We need the coloured panel on the shin of a toy dog's front leg. Measure x down the leg from the shoulder axis, in mm. The shin is two shells that meet on the leg's middle plane. Its front lies 10.5 ahead of the leg axis from x 52 to 68, and 9 ahead at x 36; the leg is 33 to 34 wide here and rounds off to both sides. On the middle plane are two holes of 2.5, at x 55.6 and 65.9, half in each shell. They run straight back, and there is free depth to 6 ahead of the axis. Below the panel, from x 71.3, the shells carry a raised pad 19.2 wide that stands 1.1 proud; the panel should look like its continuation. A child may pull the paw sideways with 30 N. The trim is sold in two colours. Quantity: 200,000 a year.

The panel has to carry on the pad below it, so its outside stands 1.1 mm off the shin and its lower edge, at x 71, is 19.2 mm wide. That leaves a 0.3 mm gap to the pad. It runs up to x 50.5, narrows to 15.6 mm, and has upper corners of 5 mm radius.

It is injection moulded in ABS and sprayed, so one tool serves both colours. The back follows the shin with 0.04 mm left for cement. Over the roughly 170 mm² cemented to the outer shell, 30 N makes less than 0.2 MPa in shear.

Two 2.4 mm pegs enter the holes on the seam. They reach 2.7 mm behind the shin's face, place the panel while the cement sets, and keep the two shells from sliding up or down the leg along each other. Fore and aft, along the pegs, they can't hold the shells; the shells' own screws do that. The mould opens forward, along the pegs, and the gate sits on the free upper edge, away from the narrow gap at the pad.

CAD program (CadQuery, mm):

```python
"""Front paw inlay. X runs down the leg from the shoulder axis, Y aft, Z sideways from the leg's middle plane."""

import math
import cadquery as cq

CEMENT = 0.04                               # bond line
PEG_D = 2.4                                 # locating pegs
SHANK = {"front": [(12, -6, 14, 10, 2.3), (24, -7, 18, 12.5, 2.3), (36, -9, 22.5, 15, 2.4), (52, -10.5, 27.5, 16.5, 2.5),
                   (68, -10.5, 32.5, 17, 2.7), (78, -10, 31, 17, 2.8), (85, -10, 27, 16.8, 2.8), (89.5, -10, 21.5, 16, 2.8),
                   (91.3, -9, 17.5, 14.5, 2.8), (92, -7.5, 14, 12.5, 2.8)],
         "rear": [(7, -2, 14.5, 9, 2.8), (14, -6, 17.8, 12.5, 2.8), (18.5, -11, 19.5, 13.9, 2.8), (21, -15.5, 20.3, 14.5, 2.8),
                  (24.5, -16.5, 21.2, 15, 2.8), (36, -17.5, 24, 15.8, 2.8), (50, -18.5, 26.5, 16.6, 2.8), (61, -19, 27, 16.6, 2.8),
                  (67, -19.2, 25.5, 16.4, 2.8), (70.5, -19, 22.5, 15.8, 2.8), (72.3, -17.8, 19.5, 14.5, 2.8),
                  (73, -16.3, 17, 12.5, 2.8)]}      # along, front, back, half width, fullness
PAW_INLAY = {"front": (50.5, 71, 7.8, 9.6), "rear": (37.5, 58, 9, 10.8)}        # from, to, half width at each
INLAY_T = 1.1
PAW_PEGS, PAW_PEG_END = (0.25, 0.75), {"front": 7.8, "rear": 15.4}


def tan(degrees):
    return math.tan(math.radians(degrees))


def section(x, y0, y1, z1, n, mid, slope, rake):
    """The half outline across X at x: y0 to y1 wide at height mid, up to z1; n: 2 an ellipse, 3 full. Its sides lean in by slope, its plane by rake."""
    y, wide, high = (y0 + y1) / 2, (y1 - y0) / 2, z1 - mid
    lean = min(slope * abs(high), 0.6 * wide)
    turns = [k * math.pi / 200 for k in range(201)]
    rise = [abs(math.sin(t)) ** (2 / n) if 0 < k < 200 else 0 for k, t in enumerate(turns)]
    fine = [cq.Vector(x - rake * high * r, y + (wide - lean * r) * math.copysign(abs(math.cos(t)) ** (2 / n), math.cos(t)), mid + high * r)
            for t, r in zip(turns, rise)]
    run = [0]
    for a, b in zip(fine, fine[1:]):
        run.append(run[-1] + (b - a).Length)
    points = [fine[0]]
    for k in range(1, 12):
        s = run[-1] * k / 12
        i = sum(r <= s for r in run) - 1
        points.append(fine[i] + (fine[i + 1] - fine[i]) * ((s - run[i]) / (run[i + 1] - run[i])))
    points.append(fine[-1])
    ways = [cq.Vector(-rake * way * high, -lean, way * high).normalized() * (run[-1] / 12) for way in (1, -1)]
    arch = cq.Edge.makeSpline(points, tangents=ways, parameters=[float(k) for k in range(13)], scale=False)
    return cq.Wire.assembleEdges([arch, cq.Edge.makeLine(points[-1], points[0])])


def even(rows, count):
    """Rows at even steps, on curves that pass through the given ones and never overshoot them."""
    steps = [math.hypot(b[0] - a[0], max(abs(v - u) for u, v in zip(a[1:5], b[1:5]))) for a, b in zip(rows, rows[1:])]
    rates = [[(v - u) / h for u, v in zip(a, b)] for a, b, h in zip(rows, rows[1:], steps)]
    slopes = [rates[0], *([2 * p * q / (p + q) if p * q > 0 else 0 for p, q in zip(a, b)] for a, b in zip(rates, rates[1:])), rates[-1]]
    out = []
    for i in range(count):
        s, k = i * sum(steps) / (count - 1), 0
        while k < len(steps) - 1 and s > steps[k]:
            s, k = s - steps[k], k + 1
        t, h = s / steps[k], steps[k]
        out.append([(1 + 2 * t) * (1 - t) ** 2 * a + t * (1 - t) ** 2 * h * p + t * t * (3 - 2 * t) * b + t * t * (t - 1) * h * q
                    for a, b, p, q in zip(rows[k], rows[k + 1], slopes[k], slopes[k + 1])])
    return out


def laid(rows, wall, count=24):
    """Even rows (x, y0, y1, z0, z1, n, mid) of the surface that lies wall inside the given one."""
    if not wall:
        return even(rows, count)
    fine, sides = even(rows, 4 * count), []
    for i in range(1, 5):
        line = []
        for k, r in enumerate(fine):
            a, b = fine[max(k - 1, 0)], fine[min(k + 1, len(fine) - 1)]
            slope, by = math.atan2(b[i] - a[i], b[0] - a[0]), wall if i % 2 else -wall
            x = r[0] - by * math.sin(slope)
            if not line or x > line[-1][0] + 1e-4:
                line.append((x, r[i] + by * math.cos(slope)))
        sides.append(line)
    x0, x1 = fine[0][0], fine[-1][0]
    start, end = max(x0 + wall, *(s[0][0] for s in sides)), min(x1 - wall, *(s[-1][0] for s in sides))
    out = []
    for r in fine:
        x, row = start + (r[0] - x0) * (end - start) / (x1 - x0), []
        for line in sides:
            k = min(max(sum(p[0] < x for p in line), 1), len(line) - 1)
            (xa, a), (xb, b) = line[k - 1], line[k]
            row.append(a + (b - a) * (x - xa) / (xb - xa))
        if row[1] - row[0] > 1 and row[3] - row[2] > 0.6:
            out.append((x, *row, *r[5:]))
    return even(out, count)


def body(rows, wall=0.0, count=24, draft=1.5):
    """A smooth half solid along X through the rows, or the one that lies wall inside it. It has draft toward +Z and reaches a little below its seam."""
    rows = laid(rows, wall, count)
    x0, x1 = rows[0][0], rows[-1][0]
    sections = []
    for k, (x, y0, y1, _, z1, n, mid) in enumerate(rows):
        a, b = rows[max(k - 1, 0)], rows[min(k + 1, len(rows) - 1)]
        steep = min(math.hypot(1, max(abs(b[1] - a[1]), abs(b[2] - a[2])) / (b[0] - a[0])), 4)
        slope, rake = tan(draft) * steep, tan(draft) * (2 * (x - x0) / (x1 - x0) - 1)
        sections.append(section(x, y0, y1, z1, n, mid - (0.5 + wall / 10), slope, rake))
    return cq.Workplane(obj=cq.Solid.makeLoft(sections))


def flat_rows(rows):
    """Rows of (x, y0, y1, half thickness, fullness) about the seam plane Z = 0."""
    return [(x, y0, y1, -h, h, n, 0) for x, y0, y1, h, n in rows]


BELOW = cq.Workplane("XY").box(600, 600, 100).translate((0, 0, -50))


def shin(kind, wall):
    """The whole shank, both sides of its seam."""
    half = body(flat_rows(SHANK[kind]), wall).cut(BELOW)
    return half.union(half.mirror("XY"))


kind = "front"

x0, x1, w0, w1 = PAW_INLAY[kind]
pegs = (
    cq.Workplane("XZ")      # its normal points forward, out of the shin
    .workplane(offset=PAW_PEG_END[kind])
    .pushPoints([(x0 + f * (x1 - x0), 0) for f in PAW_PEGS])
    .circle(PEG_D / 2)
    .extrude(30 - PAW_PEG_END[kind])
    .intersect(shin(kind, -0.5))
)
inlay = (
    cq.Workplane("XZ")
    .polyline([(x0, -w0), (x1, -w1), (x1, w1), (x0, w0)])
    .close()
    .extrude(30)
    .edges("|Y").edges("<X").fillet(5)
    .intersect(shin(kind, -INLAY_T))
    .cut(shin(kind, 0).translate((0, -CEMENT, 0)))
    .union(pegs)
)

result = inlay
```
